A laser sensor looks for the seam just beside a welding torch. Both ride on the robot's tool flange, and this part holds the sensor there.

- Datum: the flange's centre and face; z points along the torch.
- The part lies between the flange and the torch mount. A 25 mm spigot of the mount passes through to centre all three. Four M6 screws on a 40 mm circle, at 45° to x, and a 6 mm dowel at y = 20 mm pass through too.
- The flange's face is 50 mm across, and the torch mount is 80 mm across.
- The sensor weighs 0.6 kg. Its back stands at x = 90 mm, with M5 threads at y ±25, z 190 mm. Its centre of mass is near z = 260 mm.
- It may sag 0.3 mm at most when the torch lies level.
- The flange spins at up to 1,350°/s.
- Spatter and heat from the arc; 40 a year.

Sag decides this part. Lying level, the sensor pulls with 5.9 N about 252 mm from the foot. In 8 mm aluminium, 72 mm wide, that gives 5.9 × 252³ / (3 × 70,000 × 3,072) = 0.146 mm. The foot bends too. With the sensor hanging below the torch, it is free from the edge of the flange's face to the middle of the upright, 61 mm, which adds 5.9 × 252² × 61 / (70,000 × 3,072) = 0.106 mm. The bracket's own weight adds about 0.039 mm. That makes 0.29 mm, only just within the 0.3 mm. Plate 0.1 mm too thin would use up the rest, so its thickness is measured before cutting. A 5 mm plate would sag four times as much. At full spin the sensor pulls outward with 36 N, only 12 MPa at the bend.

One strip of 5052-H32, laser cut and bent once, makes the whole bracket but for the 25 mm bore and the dowel's slot. A laser can't hold those two fits in 8 mm plate, so it cuts both 1 mm undersize, and they are milled to size while the strip is still flat. This alloy takes the 12 mm inside radius without cracking. The upright's inner face is at x = 82 mm, 42 mm clear of the torch mount, and it ends at z = 205 mm, just past the sensor's screws.

The 25 mm bore centres the bracket on the spigot. For the dowel I cut a slot that points at the centre: it fixes the angle only and doesn't fight the bore.

The part in FreeCAD (millimetres):

```python
"""Sensor bracket."""

import math
import FreeCAD as App
import Part
from FreeCAD import Vector


def grid(us, vs):
    return [(u, v) for u in us for v in vs]


def ring(count, d, start=0, at=(0, 0)):
    turns = [math.radians(start + 360 * k / count) for k in range(count)]
    return [(at[0] + d / 2 * math.cos(t), at[1] + d / 2 * math.sin(t)) for t in turns]


CLEAR = {3: 3.4, 4: 4.5, 5: 5.5, 6: 6.6, 8: 9, 10: 11, 12: 13.5, 16: 17.5, 20: 22}  # ISO 273
SLOT_PLAY, SLOT_RUN = 0.02, 1  # a clocking slot is so much wider than its dowel's size, and so much longer than wide
TOOL_SCREWS = ring(4, 40, 45)
TOOL_DOWEL = 20
TOOL_BORE = 25
SENSOR_T, SENSOR_OUT, SENSOR_HOLES = 8, 90, grid((-25, 25), [190])
DIRECTION = {"x": Vector(1, 0, 0), "y": Vector(0, 1, 0), "z": Vector(0, 0, 1)}


def across(axis, level, u, v):
    """The point (u, v) on the plane square to an axis; its two coordinates are the other axes in the order x, y, z."""
    return {"x": Vector(level, u, v), "y": Vector(u, level, v), "z": Vector(u, v, level)}[axis]


def holes(d, a, b, axis="z", at=((0, 0),)):
    return [Part.makeCylinder(d / 2, b - a, across(axis, a, u, v), DIRECTION[axis]) for u, v in at]


def clocking_slot(d, a, b, centre, at):
    """The slot for a dowel that only clocks its piece: it points at the dowel or spigot that centres it."""
    r = (d + SLOT_PLAY) / 2
    middle = Vector(at[0], at[1], a)
    along = Vector(at[0] - centre[0], at[1] - centre[1], 0).normalize()
    run = along * (SLOT_RUN / 2)
    side = Vector(-along.y, along.x, 0) * r
    p1, p2 = middle - run - side, middle + run - side
    p3, p4 = middle + run + side, middle - run + side
    outline = Part.Wire([
        Part.LineSegment(p1, p2).toShape(),
        Part.Arc(p2, middle + run + along * r, p3).toShape(),
        Part.LineSegment(p3, p4).toShape(),
        Part.Arc(p4, middle - run - along * r, p1).toShape(),
    ])
    return Part.Face(outline).extrude(Vector(0, 0, b - a))


def folded(start, out, top, t, r, a, b):
    """Sheet of thickness t that runs along x and turns up at out, bent with the inside radius r."""
    def point(x, z):
        return across("y", a, x, z)

    cx, cz = out - t - r, t + r  # centre of the bend
    k = math.sqrt(0.5)
    outline = Part.Wire([
        Part.LineSegment(point(start, 0), point(cx, 0)).toShape(),
        Part.Arc(point(cx, 0), point(cx + (r + t) * k, cz - (r + t) * k), point(out, cz)).toShape(),
        Part.LineSegment(point(out, cz), point(out, top)).toShape(),
        Part.LineSegment(point(out, top), point(out - t, top)).toShape(),
        Part.LineSegment(point(out - t, top), point(out - t, cz)).toShape(),
        Part.Arc(point(out - t, cz), point(cx + r * k, cz - r * k), point(cx, t)).toShape(),
        Part.LineSegment(point(cx, t), point(start, t)).toShape(),
        Part.LineSegment(point(start, t), point(start, 0)).toShape(),
    ])
    return Part.Face(outline).extrude(DIRECTION["y"] * (b - a))


part = folded(-36, SENSOR_OUT, 205, SENSOR_T, 12, -36, 36)
cuts = holes(TOOL_BORE, 0, SENSOR_T)
cuts += holes(CLEAR[6], 0, SENSOR_T, at=TOOL_SCREWS)
cuts.append(clocking_slot(6, 0, SENSOR_T, (0, 0), (0, TOOL_DOWEL)))
cuts += holes(CLEAR[5], SENSOR_OUT - SENSOR_T, SENSOR_OUT, "x", SENSOR_HOLES)

result = part.cut(cuts)
Part.show(result)
```
